- A crosspiece under the infeed rollers of a case sealer. It carries the small air cylinder that lifts a gate.
- It spans two vertical plates 560 mm apart. Each has two 6.6 mm holes, 44 mm apart, on a level line.
- Datum: the midpoint between the plates and between those holes.
- Cylinder: hangs below with its 40 mm square end face up. It has four M5 threads on a 26 mm square, centred 18 mm to one side of the datum. Its 10 mm rod passes up through the middle.
- Gearmotors stand near both ends, on opposite sides, 41 mm from the centreline.
- Load: 300 N vertically at the cylinder.
- Dusty air; 200 a year.

I start from the gearmotors. They leave 41 mm each side, so a 75 mm flat bar passes with 3.5 mm to spare. Aluminium 6061-T6, 75 × 12 mm, is a stock section: saw it to 560 mm, drill and tap.

With 300 N at mid-span the bending is 300 × 560 / 4 = 42 N·m. The weakest section is through the 14 mm rod hole, where 61 mm of width remains: 61 × 12²/6 = 1,464 mm³, or 29 MPa. That is far below the alloy's yield of about 240 MPa.

The ends are tapped M6, 16 mm deep, straight into the bar, so no brackets are needed and the sawn length sets the distance between the plates. Two screws an end stop the beam turning under the off-centre cylinder. The cylinder's screws drop in from above through 5.5 mm holes.

The part in CadQuery (millimetres):

```python
"""Gate beam."""

import cadquery as cq

SIDES = (-1, 1)  # signs, for holes either side of a centre
PITCH = {4: 0.7, 5: 0.8, 6: 1, 8: 1.25, 10: 1.5, 12: 1.75}
CLEAR = {4: 4.5, 5: 5.5, 6: 6.6, 8: 9}

INFEED_Y = 280
BEAM_SCREWS = (-22, 22)
GATE_X = 18
GATE_BOLTS = [(GATE_X + 13 * a, 13 * b) for a in SIDES for b in SIDES]


def tap(body, face, d, depth, points):
    return (
        body.faces(face)
        .workplane(origin=(0, 0, 0))
        .pushPoints(points)
        .hole(d, depth)
        .faces(face)
        .workplane(origin=(0, 0, 0))
        .pushPoints(points)
        .hole(round(d - PITCH[d], 1), depth + 3 * PITCH[d])
    )


part = (
    cq.Workplane("XY")
    .box(75, 2 * INFEED_Y, 12)
    .faces(">Z")
    .workplane(origin=(0, 0, 0))
    .pushPoints([(GATE_X, 0)])
    .hole(14)
    .faces(">Z")
    .workplane(origin=(0, 0, 0))
    .pushPoints(GATE_BOLTS)
    .hole(CLEAR[5])
)
for face in ("<Y", ">Y"):
    part = tap(part, face, 6, 16, [(x, 0) for x in BEAM_SCREWS])

result = part
```
